This is the fat gun barrel of a toy tank that shoots 5.95 mm plastic balls, and it should reach at least 40 mm beyond its seat. It sits against a flat face on a spigot that is 9.24 mm across at that face, 9.04 across 8.9 further out, and ends at 9.2; the ball leaves the spigot's 6.8 mm bore along the axis at about 7 m/s and mustn't touch the barrel. Children will push the muzzle with up to 15 N, down or sideways, and 20,000 are needed a year.

The barrel guides nothing, so its bore can be wide and tapered. It narrows from 9.4 mm at the seat to 8.4 at the muzzle, about 0.6° a side. One core pin forms it and draws out at the seat end. The same taper follows the spigot with 0.08 to 0.09 mm for cement, and the ball keeps 1.2 mm a side at the mouth.

It is moulded in polystyrene, which takes solvent cement. The length is 48.7 mm. Round the spigot a sleeve 14 mm across gives a wall of about 2.3. Ahead of it the tube starts at 11.5 and tapers to 10.3.

The weakest section is just ahead of the sleeve, 12.2 from the seat. There 15 N x 36.5 mm on an 11.5/9.15 ring gives 6 MPa, low for polystyrene. A 0.3 lead-in helps the barrel onto the spigot.

CAD program (CadQuery, mm):

```python
"""Barrel. z = 0 is the end that sits on the mantlet."""

import cadquery as cq

LEAD_IN = 0.3
MANTLET_X = (18, 28)
SLEEVE_D, SLEEVE_X, BARREL_ROOT_D, BARREL_ROOT_X = 13.8, 37.2, 11.5, 40.2
MUZZLE_D, MUZZLE_BORE, MUZZLE_X, BARREL_SOCKET_D = 10.3, 8.4, 76.7, 9.4

sleeve, root, muzzle = (x - MANTLET_X[1] for x in (SLEEVE_X, BARREL_ROOT_X, MUZZLE_X))
barrel = (
    cq.Workplane("XZ")
    .polyline([
        (BARREL_SOCKET_D / 2 + LEAD_IN, 0),
        (SLEEVE_D / 2 + 0.1, 0),
        (SLEEVE_D / 2 - 0.05, sleeve),
        (BARREL_ROOT_D / 2, root),
        (MUZZLE_D / 2, muzzle - 0.2),
        (MUZZLE_D / 2 - 0.2, muzzle),
        (MUZZLE_BORE / 2, muzzle),
        (BARREL_SOCKET_D / 2, LEAD_IN),
    ])
    .close()
    .revolve(360, (0, 0), (0, 1))
)

result = barrel
```
